Please design the track on which one side of a cutting pallet rolls inside the bed. The same track serves left and right, on two levels.

Measure from the first supporting rib. Nine ribs, 10 mm thick, stand 645 mm apart, and they will be cut to suit your section. The next frame's track carries on at 5391 mm. A switch bracket 30 mm wide is welded to the inner face, centred 295.5 mm ahead of the first rib.

Locking cylinders are bolted against the side of the track by pairs of M8 screws, 48 mm apart, 20 mm below the running face. The pairs are centred at 322.5 and 2902.5 mm.

The wheels are 60 mm in diameter with a tread 30 mm wide. One wheel can carry 4.1 kN anywhere from the first rib to the rear end, but none runs ahead of that rib. Slag dust is everywhere. Yearly need: 240.

A solid bar suits a narrow wheel path in slag dust, since it has no hollow to fill and no thin flange to wear. I take S235 flat bar, 30 mm wide like the tread and 40 mm deep, sawn to 5705 mm.

It starts 315 mm ahead of the first rib, which just gives the switch bracket its seat, and ends 1 mm short of the next track.

The rear overhang decides the depth. From the last rib's face to the end is 225 mm, so a wheel there gives 4100 x 225 / 8000 = 115 MPa. A bar 30 mm deep would see 205 MPa, too close to the yield, which is 225 for S235 of this thickness. Between ribs the stress stays near 81 MPa.

Four 9 mm holes take the cylinders' screws. They lie at mid-depth, where bending hardly notices them. Every bar is drilled, so one piece serves all four places.

CAD program (build123d, mm):

```python
"""Bed track. All are drilled alike, for the locks.

The part's y runs rearward from its front end, 315 ahead of the first rib, and z = 0 is the running face.
BED_LENGTH, RIB_YS, TRACK_Y and LOCK_YS count from the front of the bed.
"""

from build123d import *

BED_LENGTH = 5950
RIB_YS = [560 + 645 * k for k in range(9)]
TRACK = (30, 40)
TRACK_Y = 245
LOCK_SCREW = 24
LOCK_SPANS = {"Front": 0, "Rear": 4}
LOCK_YS = {end: (RIB_YS[k] + RIB_YS[k + 1]) / 2 for end, k in LOCK_SPANS.items()}
CLEARANCE = {3: 3.4, 4: 4.5, 5: 5.5, 6: 6.6, 8: 9, 10: 11, 12: 13.5}
BACK = (0, 1, 0)
RIGHT = (1, 0, 0)
SIDES = (1, -1)
CUT = Mode.SUBTRACT
FROM_BASE = (Align.CENTER, Align.CENTER, Align.MIN)


def facing(at, way, across=None):
    """A place whose z points along way, and whose x along across."""
    return Location(Plane(origin=at, z_dir=way, x_dir=across or (BACK if abs(way[0]) > 0.9 else RIGHT)))


def block(x0, x1, y0, y1, z0, z1, mode=Mode.ADD):
    with Locations(((x0 + x1) / 2, (y0 + y1) / 2, (z0 + z1) / 2)):
        Box(abs(x1 - x0), abs(y1 - y0), abs(z1 - z0), mode=mode)


def rods(points, way, d, length, mode=Mode.ADD):
    """A cylinder from each point along way."""
    with Locations(*[facing(p, way) for p in points]):
        Cylinder(d / 2, length, align=FROM_BASE, mode=mode)


length = BED_LENGTH - TRACK_Y
holes = [y + v * LOCK_SCREW - TRACK_Y for y in LOCK_YS.values() for v in SIDES]

with BuildPart() as part:
    block(-TRACK[0] / 2, TRACK[0] / 2, 0, length, -TRACK[1], 0)
    for y in holes:
        rods([(-TRACK[0], y, -TRACK[1] / 2)], RIGHT, CLEARANCE[8], 2 * TRACK[0], CUT)

result = part.part
```
